A painted steel shaft, 232 mm in diameter, travels in a steel cradle and must neither lose its paint nor slide. Please design the layer between them.

From the shaft's axis, the cradle is an arc of 119 mm radius spanning 100 degrees at the bottom. It continues up two straight slopes, which are rounded at 10 mm onto level lugs 58 mm below the axis. The cradle is 40 mm thick along the shaft. Bolt holes of 17.5 mm pass through the lugs 149 mm each side of centre, and strap ears hang 5 mm above the lugs.

Weight and strap together press the shaft down with 14 kN, and a road shunt pushes it lengthwise with 5 kN. The shaft is lowered by crane and may touch the slopes first. Storage is outdoors for up to six months. We use 80 a year.

Grip, protection and weather resistance point to rubber; EPDM stands sun and rain well. The gap between shaft and cradle is 119 − 116 = 3 mm, so the pad is 3 mm sheet.

It is a plain strip, 40 mm wide to match the cradle, cut flat and glued down along the arc, up both slopes and over the rounded lips. It ends 120 mm each side of centre. That covers the slopes and lips, where a shaft lowered off centre touches first, yet stays 20 mm short of the bolt holes and leaves 2 mm under the strap ears.

Over the arc's projected area the pressure is 14,000 N / (182 × 40 mm) = 1.9 MPa. Holding the shunt by the pad alone needs a friction coefficient of 5/14 = 0.36 at the heavier end, or 0.33 over both pads, which a pull test should confirm on the painted shaft.

The model, in CadQuery:

```python
"""Saddle pad."""

from math import cos, radians, sin, tan
import cadquery as cq

BARREL_D = 232
SADDLE_T = 40
LUG_DROP = 58
CRADLE_ARC, LIP_R = 100, 10  # the cradle opens in two slopes that are rounded onto the lugs
PAD_T, PAD_SPAN = 3, 240  # the pad runs over both lips
CRADLE_R = BARREL_D / 2 + PAD_T


def cradle_space(span, rise):
    """The room over the saddle's top, up to the shaft's axis, with its floor raised by rise."""
    half = radians(CRADLE_ARC / 2)
    lip = (CRADLE_R - LUG_DROP * cos(half)) / sin(half)
    lip_x = lip + LIP_R * tan(half / 2)  # centre of the lip's rounding
    bed_r, lip_r = CRADLE_R - rise, LIP_R + rise
    lug_y = -LUG_DROP + rise

    bed_x, bed_y = bed_r * sin(half), -bed_r * cos(half)
    mid_x, mid_y = lip_x - lip_r * sin(half / 2), lug_y - lip_r * (1 - cos(half / 2))
    end_x, end_y = lip_x - lip_r * sin(half), lug_y - lip_r * (1 - cos(half))

    return (
        cq.Workplane("XY")
        .moveTo(-span / 2, 0)
        .lineTo(-span / 2, lug_y)
        .lineTo(-lip_x, lug_y)
        .threePointArc((-mid_x, mid_y), (-end_x, end_y))
        .lineTo(-bed_x, bed_y)
        .threePointArc((0, -bed_r), (bed_x, bed_y))
        .lineTo(end_x, end_y)
        .threePointArc((mid_x, mid_y), (lip_x, lug_y))
        .lineTo(span / 2, lug_y)
        .lineTo(span / 2, 0)
        .close()
        .extrude(SADDLE_T / 2, both=True)
    )


pad = cradle_space(PAD_SPAN, 0).cut(cradle_space(PAD_SPAN, PAD_T))

result = pad
```
